- Job: carry a drone's camera mount on nine soft gel mounts, 4 mm above the main plate.
- Datum: centre of the craft, x across, y toward the tail.
- Gel mounts at (0, -98), (±19, -98), (±48.3, ±15.2) and (±15, 95.4). Each has a 9 mm neck that passes through the deck and a 14 mm flange under it.
- Camera mount: two brackets, 6 mm wide, centred on x = ±25, with M3 screws from above at y = 28, -10.5 and -50.5.
- A power plug, 16 x 8 mm, enters the main plate from above at (-57, 0). The nearer of its socket's screws is at x = -46.75.
- A hot speed controller sits under the middle of the main plate.
- Load: 30 N from the camera at full thrust.
- Volume: 100 a year.

The mounts set the outline: a narrow spine with two lobes on each side, 212 mm long and 113 mm across. The lobes reach the side mounts, whose 97 mm spread steadies the camera in roll. Between the lobes the edge steps back to 42.5 mm from the centre line, which leaves the power plug and its screws free.

I rout it from 2 mm phenolic laminate. Its stiffness under 30 N is to be tested, as the gel can only isolate if the deck itself doesn't flex much.

The 9 mm holes take the gel necks. The bracket screws need threads that thin laminate can't give, so there are six 4.2 mm holes for press nuts. These go in from below, where the screw pulls each onto its flange.

A window of 32 x 57 mm lies between the brackets and opens the hot middle of the plate below to the air. Twelve slots, 3.3 x 19 mm, lie ahead of and behind it.

The part in FreeCAD (millimetres):

```python
"""Deck."""

import math
import FreeCAD as App
import Part
from FreeCAD import Vector

PLATE_T = 2
PRESS_NUT_HOLE = 4.2
SIDES = (-1, 1)
DAMPERS = [(-19, -98), (0, -98), (19, -98), (-48.3, -15.2), (48.3, -15.2), (-48.3, 15.2), (48.3, 15.2), (-15, 95.4), (15, 95.4)]
GEL_NECK_D = 9
DECK_EDGE = [(27.3, -108.5, 9), (25.3, -66, 60), (32.5, -41, 18), (56.6, -27, 8), (56.6, -6, 6), (42.5, -6, 5), (42.5, 6, 5), (56.6, 6, 6),
             (56.6, 25, 8), (32, 39, 20), (22, 64, 50), (23.3, 103.6, 8)]  # x, y, corner radius
DECK_WINDOW, DECK_WINDOW_Y = (32, 57), 4.5
DECK_SLOT, DECK_SLOT_PITCH, DECK_SLOT_ROWS = (19, 3.3), 10, (-68.5, -46.5, 49.5, 71.5)
BRACKET_X = 22
BRACKET_T = 6
BRACKET_SEATS = [(28, 24), (-10.5, 14), (-50.5, 4)]  # y and height of each screw's seat


def two(*points):
    """Each point on both sides of the centre line."""
    return [(s * x, y) for x, y in points for s in SIDES]


def plate(edges):
    """A plate with the closed outline that the edges make."""
    return Part.Face(Part.Wire(edges)).extrude(Vector(0, 0, PLATE_T))


def rounded(corners):
    """A plate with rounded corners, each given as x, y, radius."""
    points = [Vector(x, y, 0) for x, y, _ in corners]
    arcs = []
    for i, (_, _, r) in enumerate(corners):
        p = points[i]
        u = (points[i - 1] - p).normalize()
        v = (points[(i + 1) % len(points)] - p).normalize()
        half = u.getAngle(v) / 2
        reach = r / math.tan(half)
        middle = p + (u + v).normalize() * (r / math.sin(half) - r)
        arcs.append((p + u * reach, middle, p + v * reach))
    edges = []
    for i, arc in enumerate(arcs):
        edges.append(Part.LineSegment(arcs[i - 1][2], arc[0]).toShape())
        edges.append(Part.Arc(*arc).toShape())
    return plate(edges)


def slot(x, y, length, width):
    """A slot along y, centred on x, y."""
    r = width / 2
    h = length / 2 - r
    a, b = Vector(x + r, y + h, 0), Vector(x - r, y + h, 0)
    c, d = Vector(x - r, y - h, 0), Vector(x + r, y - h, 0)
    return plate([
        Part.Arc(a, Vector(x, y + h + r, 0), b).toShape(),
        Part.LineSegment(b, c).toShape(),
        Part.Arc(c, Vector(x, y - h - r, 0), d).toShape(),
        Part.LineSegment(d, a).toShape(),
    ])


def circles(points, d):
    return [Part.makeCylinder(d / 2, PLATE_T, Vector(x, y, 0)) for x, y in points]


BRACKET_SCREWS = two(*((BRACKET_X + BRACKET_T / 2, y) for y, _ in BRACKET_SEATS))


def make_deck():
    edge = DECK_EDGE + [(-x, y, r) for x, y, r in DECK_EDGE[::-1]]
    deck = rounded(edge)
    w, h = DECK_WINDOW[0] / 2, DECK_WINDOW[1] / 2
    cuts = [rounded([(x, DECK_WINDOW_Y + y, 6) for x, y in ((-w, -h), (w, -h), (w, h), (-w, h))])]
    cuts += [slot(i * DECK_SLOT_PITCH, y, *DECK_SLOT) for i in (-1, 0, 1) for y in DECK_SLOT_ROWS]
    cuts += circles(DAMPERS, GEL_NECK_D)
    cuts += circles(BRACKET_SCREWS, PRESS_NUT_HOLE)
    return deck.cut(cuts)


result = make_deck()
Part.show(result)
```
